This lid closes a gear case that drops the drive to one wheel of a sewer crawler, and it carries the wheel's outer bearing under water and grit. Seen from outside, with the wheel axis as datum, the driving axle ends 22 mm right and 80 up, standing 3 mm proud of the joint, with a circlip 18 mm across on its end. An idler pin of 9.96 mm stands 3.5 proud at 12.2 right, 44.3 up. The case has 6.6 mm through holes at 68 right and 22.5 left, each 34.5 and 125.5 up, and at 28 either side, 28 down. Its 5 mm dowels are 66 right, 80 up and 26 left, 84 up, and stand 5.5 proud. Its face reaches 46 left, 80 right, 46 down and 132 up, and holds a 2 mm O-ring that runs round the gears, inside all screws and dowels, and seals against the lid. The 20 mm wheel shaft needs a 20 x 42 x 12 bearing starting at the joint and two 20 x 35 x 7 seals outside it. The wheel's rim turns 30 mm out from the joint; its tyre, more than 52 mm from the axis, comes to 26.6. The bearing takes about 2 kN. Grease must be refillable. Yearly need: 80.

Bearing and seals need 26 mm of depth, yet the rest only has to cover gears. So I mill a 6 mm plate with one 56 mm hub, 29 mm high, which clears the wheel by 1 mm. It is of 6061, anodised against grit.

From inside, the hub has a 41.98 mm bearing seat 12 mm deep. From outside it has a 35 mm seat 14.5 deep for both seals. A land of 31 mm bore separates them and takes the bearing's thrust. The wall round the bearing is 7 mm.

The idler pin gets a blind seat of 9.99 mm, 4.2 deep, so it is held at both ends. A 3.7 mm recess clears the axle's end. Neither breaks through, so neither needs a seal. Two dowel holes fix the bearing's place over the case, and six screw holes follow the case's own. An M10 x 1 hole above the axle takes a grease plug. Shallow flutes lie beside it.

The part in FreeCAD (millimetres):

```python
"""Mirrored carrier lid."""

import math

import FreeCAD as App
import Part
from FreeCAD import Vector

WHEEL_X = 208
WHEEL_Z = 100
AXLE_X, AXLE_Z = 186, 180  # the hull's own axles
PLAY = 0.04
LEAD_IN = 0.5
SEAT_GRIP = 0.02
SLIP = 0.03
CLEAR = {3: 3.4, 4: 4.5, 5: 5.5, 6: 6.6, 8: 9, 12: 13}
DOWEL = 5
HULL_HALF = 52
RIM_Z = 45.5  # both rows of side screws, from the axles
CARRIER_SCREW_X = (140, 230.5)
TOP_Z = AXLE_Z + HULL_HALF
PINION_TEETH = 18
DROP_TEETH = 19
WHEEL_TEETH = 27
IDLER_PIN = 10
IDLER_JOURNAL = IDLER_PIN - PLAY  # the wrapped bushes close to 9.99 to 10.06 as they are pressed in, which leaves 0.03 at least
CLIP_END = 3
BEARING_6004 = (20, 42, 12)
CARRIER_R, CARRIER_INNER, CARRIER_OUTER = 46, 128, 246
LID_Y = 95
LID_T = 6
HUB_D = 56
HUB_END_Y = 124
BEAM_SCREWS = [(-28, -28), (28, -28)]
CARRIER_DOWELS = [(-66, 80), (26, 84)]
GREASE_PLUG = (-22, 97.5)
AXLE_UV = (AXLE_X - WHEEL_X, AXLE_Z - WHEEL_Z)
DROP_UV = tuple(c * (WHEEL_TEETH + DROP_TEETH) / (WHEEL_TEETH + 2 * DROP_TEETH + PINION_TEETH) for c in AXLE_UV)
CARRIER_SCREWS = [(x - WHEEL_X, AXLE_UV[1] + k * RIM_Z) for x in CARRIER_SCREW_X for k in (-1, 1)] + BEAM_SCREWS
UP = Vector(0, 0, 1)
DOWN = Vector(0, 0, -1)


def on_top(points, z):
    return [(Vector(x, y, z), DOWN) for x, y in points]


def below(points, z):
    return [(Vector(x, y, z), UP) for x, y in points]


def outline(points, r):
    """A polygon with rounded corners; r is one radius, or one for each corner."""
    corners = [Vector(x, y, 0) for x, y in points]
    radii = r if isinstance(r, tuple) else [r] * len(corners)
    arcs = []
    for i, (corner, radius) in enumerate(zip(corners, radii)):
        back = (corners[i - 1] - corner).normalize()
        ahead = (corners[(i + 1) % len(corners)] - corner).normalize()
        half = back.getAngle(ahead) / 2
        reach = radius / math.tan(half)
        inward = (back + ahead).normalize()
        middle = corner + inward * (radius / math.sin(half) - radius)
        arcs.append((corner + back * reach, middle, corner + ahead * reach))
    edges = []
    for i, (start, middle, end) in enumerate(arcs):
        edges.append(Part.Arc(start, middle, end).toShape())
        edges.append(Part.LineSegment(end, arcs[(i + 1) % len(arcs)][0]).toShape())
    return Part.Face(Part.Wire(edges))


def oblong(x0, x1, y0, y1, r):
    return outline([(x0, y0), (x1, y0), (x1, y1), (x0, y1)], r)


def drilled(body, places, d, depth):
    for point, direction in places:
        body = body.cut(Part.makeCylinder(d / 2, depth, point, direction))
    return body


def seat(body, places, d, depth):
    """A bore with a lead-in."""
    for point, direction in places:
        mouth = Part.makeCone(d / 2 + LEAD_IN, d / 2, LEAD_IN, point, direction)
        bore = Part.makeCylinder(d / 2, depth - LEAD_IN, point + direction * LEAD_IN, direction)
        body = body.cut(mouth.fuse(bore))
    return body


def bearing_seat(body, places, bearing):
    return seat(body, places, bearing[1] - SEAT_GRIP, bearing[2])


def pocket(body, place, shape, depth):
    tool = shape.extrude(Vector(0, 0, depth))
    return body.cut(tool.translated(place - Vector(0, 0, depth)))


def carrier_outline():
    top, inner = TOP_Z - WHEEL_Z, CARRIER_INNER - WHEEL_X
    points = [(-CARRIER_R, -CARRIER_R), (CARRIER_R, -CARRIER_R), (CARRIER_R, 60), (CARRIER_OUTER - WHEEL_X, top), (inner, top), (inner, 26), (-CARRIER_R, 6)]
    return outline(points, (24, 24, 30, 4, 4, 10, 12))


def make_carrier_lid():
    hub = HUB_END_Y - LID_Y
    boss = Part.makeCylinder(HUB_D / 2, hub)
    boss = boss.makeChamfer(2, [e for e in boss.Edges if e.CenterOfMass.z > hub - 0.01])
    lid = carrier_outline().extrude(Vector(0, 0, LID_T)).fuse(boss).removeSplitter()
    for u in (-50, 6):  # flutes beside the plug
        lid = pocket(lid, Vector(u, 84, LID_T), oblong(-7, 7, -32, 32, 5), 2)
    lid = pocket(lid, Vector(AXLE_UV[0], 121, LID_T), oblong(-16, 16, -5, 5, 4.5), 2)
    lid = bearing_seat(lid, below([(0, 0)], 0), BEARING_6004)
    lid = seat(lid, on_top([(0, 0)], hub), 35, 14.5)  # two shaft seals 20 x 35 x 7, back to back with grease between: the outer lip faces the water
    lid = drilled(lid, on_top([(0, 0)], hub), 31, hub)
    lid = drilled(lid, on_top(CARRIER_SCREWS, LID_T), CLEAR[6], LID_T)
    lid = seat(lid, below(CARRIER_DOWELS, 0), DOWEL + SLIP, LID_T)
    lid = seat(lid, below([DROP_UV], 0), IDLER_JOURNAL + SLIP, 4.2)
    lid = drilled(lid, below([AXLE_UV], 0), 20, CLIP_END + 0.7)  # room for the axle's end
    lid = drilled(lid, on_top([GREASE_PLUG], LID_T), 10, LID_T)  # M10 x 1
    return lid.removeSplitter()


result = make_carrier_lid().mirror(Vector(0, 0, 0), Vector(1, 0, 0))
Part.show(result)
```
